A nailer's driving depth is set by moving its tip along a screw. The user turns this part with a finger.

Heights are from the underside of a 2 mm steel sheet, on the part's axis.
- Tip, below: threaded M8 x 1.25, 19 mm deep. With the tip fully up, its top face is at -17. It cannot turn, and must move down at least 4 mm.
- Sheet: hole of 7.3 mm. It takes the tip's push, up to 250 N.
- Plastic body above the sheet: blind bore, 7.5 mm at its mouth and 7.2 mm at its floor, at +21.5.
- In that body, a sprung 3 mm ball at +7.5 must hold the setting, and a 3 mm cross pin at +15.5, 3.8 mm off the axis, must keep the part from dropping out. The ball is already in place when the part is pushed in.
- Rain and dust. 30,000 a year.

Everything lies on one axis, so it is one turned piece in free-cutting steel 11SMnPb30, zinc plated against rain.

From below: 14 mm of M8 thread, a 6.2 mm neck as thread run-out, the 14 mm wheel, 13.5 mm long, and a 10 mm shoulder under the sheet. At 250 N the neck carries 8 MPa and the shoulder's ring about 7 MPa. One turn moves the tip 1.25 mm, so four turns give 5 mm, with 12 mm of thread still engaged.

Above the shoulder a 7 mm spindle runs in the body. Six flats, 6 mm across and 4 mm long, face the ball: each click is 0.21 mm. A groove with a 4.2 mm floor passes the cross pin with 0.2 mm to spare, while the full spindle overlaps it by 1.2 mm. The groove's flanks and the spindle's end are coned at 45 degrees, so the ball rides over them during assembly.

The spindle ends at +21, 0.5 mm short of the bore's floor. If it ran the full 21.5 mm, it could within tolerances push on the plastic before the shoulder meets the sheet. A smooth wheel would slip under a wet finger, so this one has a straight knurl of 0.8 mm pitch, 14 mm over its crests.

The model, in CadQuery:

```python
"""Thumbwheel, thread down. z = 0 is the thread's lower end, 34 mm below the sheet's underside.
The constants ending in _Z are heights in the whole nailer, where that underside is at CONTACT_Z."""

import math

import cadquery as cq

CONTACT_Z = 76.5
WHEEL_Z = 59.5
WHEEL_D = 14
KNURL_PITCH = 0.8
SPINDLE_D = 7
BALL_Z = 84
KEEPER_Z = 92
SPINDLE_FLATS = 6


def turned(points):
    """A half section (r, z), revolved about z."""
    return cq.Workplane("XZ").polyline(points).close().revolve(360, (0, 0, 0), (0, 1, 0))


def stepped(steps, start=0):
    """The corners of a shaft's outline from (radius, end) steps."""
    ends = [start] + [z for _, z in steps]
    return [(r, z - start) for (r, _), z0, z1 in zip(steps, ends, ends[1:]) for z in (z0, z1)]


THUMB_Z = WHEEL_Z - 17
THUMBWHEEL = [(4, WHEEL_Z - 3), (3.1, WHEEL_Z), (WHEEL_D / 2, 73), (5, CONTACT_Z), (SPINDLE_D / 2, 97.5)]  # ends 0.5 short of its bore's floor
KEEPER_GROOVE, SPINDLE_CONE = (2.1, 1.4), 1.4  # radius and width of the groove's floor; its flanks and the end are coned to pass the detent ball

(r, end), (floor, wide), z = stepped(THUMBWHEEL, THUMB_Z)[-1], KEEPER_GROOVE, KEEPER_Z - THUMB_Z
wheel = turned([(0, 0), *stepped(THUMBWHEEL, THUMB_Z)[:-1], (r, end - SPINDLE_CONE), (r - SPINDLE_CONE, end), (0, end)])
groove = turned([(floor, z - wide / 2), (floor + 2, z - wide / 2 - 2), (floor + 2, z + wide / 2 + 2), (floor, z + wide / 2)])

# six flats for the detent ball
corner = SPINDLE_FLATS / 2 / math.cos(math.radians(30))
hexagon = [(corner * math.cos(math.radians(a)), corner * math.sin(math.radians(a))) for a in range(30, 390, 60)]
flats = (
    cq.Workplane("XY", origin=(0, 0, BALL_Z - THUMB_Z))
    .circle(5)
    .polyline(hexagon)
    .close()
    .extrude(2, both=True)
)

# straight knurl for the finger; its crests reach past the wheel's surface, which leaves narrow lands on them
teeth = round(math.pi * WHEEL_D / KNURL_PITCH)
crest = WHEEL_D / 2 + 0.05
root = crest - KNURL_PITCH / 2
ridges = [
    (radius * math.cos(math.pi * k / teeth), radius * math.sin(math.pi * k / teeth))
    for k, radius in enumerate([root, crest] * teeth)
]
knurl = cq.Workplane("XY").circle(WHEEL_D).polyline(ridges).close().extrude(end)  # only the wheel is wide enough to be cut

result = wheel.cut(groove).cut(flats).cut(knurl)
```
